Between a robot joint's cast housing and its plastic cap there is a slanted gap. Design the ring that fills it and seals the joint against dust. Heights are along the joint's axis from the housing's mouth, and both slants rise towards the same side.

The housing is 120 mm across with a 4 mm wall, and its rim crosses the axis at 105.5, sloping 27°. The cap is also 120 across with a 2.5 mm wall. Its edge crosses the axis at 118, sloping 23°, and its outside rounds over with a 13 mm radius from 137 to 150. The cap is screwed down inside and presses on the ring.

A foam strip 3 wide and 4 thick lies on the rim and wants squeezing by about a third. It should not be seen. The painted rim is slightly uneven. Keep a 52 mm radius free inside, 55 below 85. 60 a year.

Two edges at different slants, a lip and a rebate would make an awkward mould, and 60 rings a year wouldn't pay for one. Sintered PA12 takes the shape as it is.

The wall is 4.2 mm, and the outside follows the cap's, including its rounding. The ring is about 17 mm high on the low side and 6 mm on the high side.

At the top, a lip stands 3 mm up inside the cap with 0.25 mm of clearance, so the ring centres itself in the cap. At the bottom, a rebate leaves 2.7 mm for the 4 mm foam, which squeezes it by a third. Outside the foam a 1.2 mm skirt hangs down and hides it. The skirt stops 0.8 mm short of the rim, so an uneven casting or thick paint doesn't lift the ring off its seal.

CAD program (CadQuery, mm):

```python
"""Large cap band."""

import math
import cadquery as cq

RIM_SLANT, BAND_SLANT = 27, 23  # the housing's rim and the cap's edge both rise towards +x
BAND_WALL = 4.2
CAP_WALL = 2.5
BAND_LIP = 3
RIM_GAP = 0.8
BAND_SKIRT = 1.2
GASKET_ROOM = 2.7
r, length, rim, band, crown = 60, 150, 105.5, 118, 13


def below(height, angle, gap=0):
    """Everything under a plane that rises towards +x."""
    a = math.radians(angle)
    plane = cq.Plane(
        origin=(0, 0, height),
        xDir=(math.cos(a), 0, math.sin(a)),
        normal=(-math.sin(a), 0, math.cos(a)),
    )
    return cq.Workplane(plane).workplane(offset=gap).rect(6 * r, 6 * r).extrude(-6 * r)


def cap_skin(wall=0):
    return (
        cq.Workplane("XY")
        .circle(r - wall)
        .extrude(length - wall)
        .faces(">Z")
        .edges()
        .fillet(crown - wall)
    )


rebate = cap_skin(BAND_SKIRT).intersect(below(rim, RIM_SLANT, GASKET_ROOM))
lip = cap_skin(CAP_WALL + 0.25).intersect(below(band + BAND_LIP, BAND_SLANT))

result = (
    cap_skin()
    .intersect(below(band, BAND_SLANT))
    .union(lip)
    .cut(below(rim, RIM_SLANT, RIM_GAP))
    .cut(cap_skin(BAND_WALL))
    .cut(rebate)
)
```
